Ties along the limbs of a transformer core hold its upper and lower clamps together. This is the rear tie, which also earths the upper clamp. Heights are from the centre of the upper clamp's pin hole.

- The clamps' pin holes are 25 mm wide and 962 mm apart. The tie's two pins are 24 mm in diameter, and must bear on the holes' inner edges. Each has a spigot, 19.8 mm in diameter and 4 mm long, to be welded in from behind.
- The tie lies in a 6 mm gap between the clamps and insulation on a limb 115 mm wide. Glass bands press it to the limb.
- Six ties share the coil pressure and the lifted weight: 12 × 3.6 kN / 6 + 1,900 kg × 9.81 / 6 = 10.3 kN each.
- Four M6 earth bolts come through the upper clamp, 40 mm either side of the middle, 9.5 and 34.5 mm down. There is no access behind the tie.
- A fillet weld along the lower clamp's top flange joins the tie to that clamp, and carries the earth on. It is made with the pin bearing, before painting.
- 40 °C air; 900 a year.

The gap decides the thickness, so the tie is a flat strip of 6 mm S235, laser cut. It is painted after the pins and the lower clamp are welded to it, with the face under the earth bolts masked.

Holes for the pins' spigots are 20 mm wide and 961 apart. That is 1 mm less than the clamps' holes, exactly the pins' play, so both pins bear on the inner edges. The spigots stop 2 mm short of the back, and the weld fills that depth without standing proud on the insulation.

The strip is 110 wide, 2.5 mm inside the limb's edge on each side, so the bands press the limb over nearly its full width. Plain tension needs far less: 10,300 N / ((110 − 20) × 6) = 19 MPa at the pin holes.

No nut can be held behind the tie, so the four earth holes are tapped M6 through the plate. Corners have a 5 mm radius, to spare the insulation. The strip runs 45 mm past each pin's centre, 1,051 in all.

CAD program (build123d, mm):

```python
"""Tie plate. The rear one, which also carries the upper frame's earth.

The origin is the plate's middle, 481 mm below the centre of the upper clamp's pin hole. The heights among the constants are from the floor.
"""

from build123d import *

SIDES = (-1, 1)
BASE_H = 45
LOWER_H = 140
LOWER_MID = BASE_H + LOWER_H / 2
UPPER_Z0 = 1012
UPPER_H = 130
UPPER_MID = UPPER_Z0 + UPPER_H / 2
TIE_W, TIE_T, TIE_END = 110, 6, 45
BOND_PITCH_X = 80
BOND_PITCH_Z = 25
BOND_Z = UPPER_MID - 22
PLATE_R = 5  # corners of the plates that lie on the core's insulation
PIN_PLAY = 1
PLUG_HOLE = 20
TIE_MID, PIN_PITCH = (LOWER_MID + UPPER_MID) / 2, UPPER_MID - LOWER_MID - PIN_PLAY  # the coil pressure drives the clamps apart until the pins bear


def grid(pitch_x, pitch_y, x=0, y=0):
    """The four corners of a hole pattern."""
    return [(x + i * pitch_x / 2, y + j * pitch_y / 2) for i in SIDES for j in SIDES]


BOND_PATTERN = grid(BOND_PITCH_X, BOND_PITCH_Z, 0, BOND_Z)


def make_front_tie_plate():
    with BuildPart() as plate:
        with BuildSketch(Plane.XZ):
            RectangleRounded(TIE_W, PIN_PITCH + 2 * TIE_END, PLATE_R)
            with GridLocations(0, PIN_PITCH, 1, 2):
                Circle(PLUG_HOLE / 2, mode=Mode.SUBTRACT)
        extrude(amount=TIE_T / 2, both=True)
    return plate.part


with BuildPart() as plate:
    add(make_front_tie_plate())
    with Locations(Plane.XZ), Locations(*[(x, z - TIE_MID) for x, z in BOND_PATTERN]):
        Hole(6 / 2)  # tapped M6 for the bonding bolts

result = plate.part
```
